A trolley is driven by a cross shaft that hangs below it in three pillow blocks, and this part joins each block to the trolley. Above it is the end of a 60 x 60 x 4 mm steel tube; take that end face as the datum. The shaft's axis must lie 61.5 mm below it. The block hangs upside down, with its axis 36.5 mm from its foot; the foot is 140 x 38 mm and takes two M10 bolts 105 mm apart along the direction of travel. At worst the shaft pushes with 1.7 kN along the travel and 0.6 kN upwards. The hall is dry, and 90 are needed a year.

The height is settled first: 61.5 less the block's 36.5 leaves 25 mm of thickness. S235 plate welds straight to the tube and is painted with the trolley. Laser cutting gives the 60 x 150 outline, as wide as the tube and 5 mm longer than the block's foot at each end.

The bolts sit 52.5 mm from the middle, outside the tube, so their holes can be tapped right through M10 and there is no nut to hold. The thickness gives ample thread.

Strength is no issue. The 1.7 kN at 36.5 mm makes 62 N m, or 0.6 kN at each bolt. On an overhang of 22.5 mm that bends the 60 x 25 section by only 2 MPa.

The model, in build123d:

```python
"""Pinion pad. Its origin is the middle of its underside, where the pillow block is bolted; the tube's end face is at z = 25, and y is the direction of travel."""

from build123d import *

Z = Vector(0, 0, 1)
UCP205 = dict(bore=25, high=36.5, long=140, holes=105, hole=13, wide=38, base=13, boss=(70, 24), ring=(34, -14, 20), screw=(6, 16))
PINION_PAD = (60, 150, 25)
CUT, STANDING = Mode.SUBTRACT, (Align.CENTER, Align.CENTER, Align.MIN)


def both(size):
    return (-size, size)


def facing(spot, way):
    return Plane(spot, z_dir=way).location


def bosses(d, length, way, spots, mode=Mode.ADD):
    with Locations(*[facing(spot, way) for spot in spots]):
        Cylinder(d / 2, length, align=STANDING, mode=mode)


def holes(d, depth, way, spots):
    bosses(d, depth, way, spots, CUT)


def plate(size, radius=3, middle=(0, 0)):
    with BuildSketch() as sketch:
        with Locations(middle):
            RectangleRounded(size[0], size[1], radius)
    return sketch.sketch


size = PINION_PAD
unit = UCP205
thread = 10

with BuildPart() as part:
    extrude(plate(size, 8), size[2])
    holes(thread, size[2], Z, [(0, y, 0) for y in both(unit["holes"] / 2)])

result = part.part
```
